Four bearings in our pump are each pushed outward by a wave spring with 470 N; gear thrust can add 150 N at the motor end. We want one design of retainer for all four.

Datum is the flat boss round each bearing, Ø106, with four M6 threads on Ø88 at 45° to the vertical. The bearing's seat is Ø72. Press only on the outer ring's side, between Ø60 and Ø72; parts of Ø44 turn inside it.

At the gear end the ring lies 2 mm below the boss, and a turning flange passes 16 mm above it. At the motor end the ring stands 2 mm proud, a 4 mm adjusting ring with a Ø72.2 bore lies on the boss, and a turning disc passes at 20 mm. Between its screw holes the adjusting ring has four notches, 8 mm wide and out to 45 mm from its centre; one lies over the oil slot. Screw heads count in both heights.

Oil drains through a slot 8 mm wide below each shaft, out to 45 mm from its centre. Keep it open. 1,200 a year.

A 2 mm spigot makes one cap fit both ends. At the gears it reaches down to the sunken bearing. At the motor end the 4 mm ring lifts the cap, and the same spigot meets the bearing that stands 2 mm proud.

The spigot is Ø71.8, loose enough for the seat and the adjusting ring. The bore is Ø63, so the cap touches only the outer ring and clears the turning parts.

The flange is Ø102 and 6 mm thick. With 6 mm screw heads it ends 12 mm above the boss at the gears and 16 mm at the motor end, which leaves 4 mm to the turning parts in both places. The load is light: 620 N over four screws is 155 N each.

Four Ø8 holes on Ø82 sit between the screw holes. One always meets the oil slot, however the fitter turns the cap. It is turned from C45 tube and drilled on the mill.

The part in CadQuery (millimetres):

```python
"""Bearing cap. The bearing's outer ring bears on its spigot, at z = 0."""

import cadquery as cq

BREAK = 0.5
BEVEL = 2
FREE_PLAY = 0.2  # on a diameter that guides loosely
CLEAR = {4: 4.5, 5: 5.5, 6: 6.6, 8: 9, 10: 11, 12: 14.5, 16: 18}
BEARING_D = 72
BEARING_AT = 38
FLOATING_W = 23
FLOATING_END = BEARING_AT + FLOATING_W
BOSS_H = 63
CAP_D = 102
CAP_BORE = 63
CAP_T = 6
CAP_PCD = 88
CAP_SPIGOT = BOSS_H - FLOATING_END
RETURN_W, RETURN_R = 8, 45  # oil return under each bearing

spigot, r = (BEARING_D - FREE_PLAY) / 2, CAP_D / 2
cap = (
    cq.Workplane("XY")
    .circle(spigot)
    .extrude(CAP_SPIGOT)
    .faces(">Z")
    .workplane()
    .circle(r)
    .extrude(CAP_T)
    .faces("<Z or >Z")
    .edges()
    .chamfer(BREAK)
    .faces(">Z")
    .workplane()
    .hole(CAP_BORE)
    .faces(">Z")
    .edges(cq.selectors.RadiusNthSelector(0))
    .chamfer(BEVEL)
)
cap = cap.faces(">Z").workplane().polarArray(CAP_PCD / 2, 45, 360, 4).hole(CLEAR[6])
# one meets the oil return, however the cap is put on
cap = cap.faces(">Z").workplane().polarArray(RETURN_R - RETURN_W / 2, 0, 360, 4).hole(RETURN_W)

result = cap
```
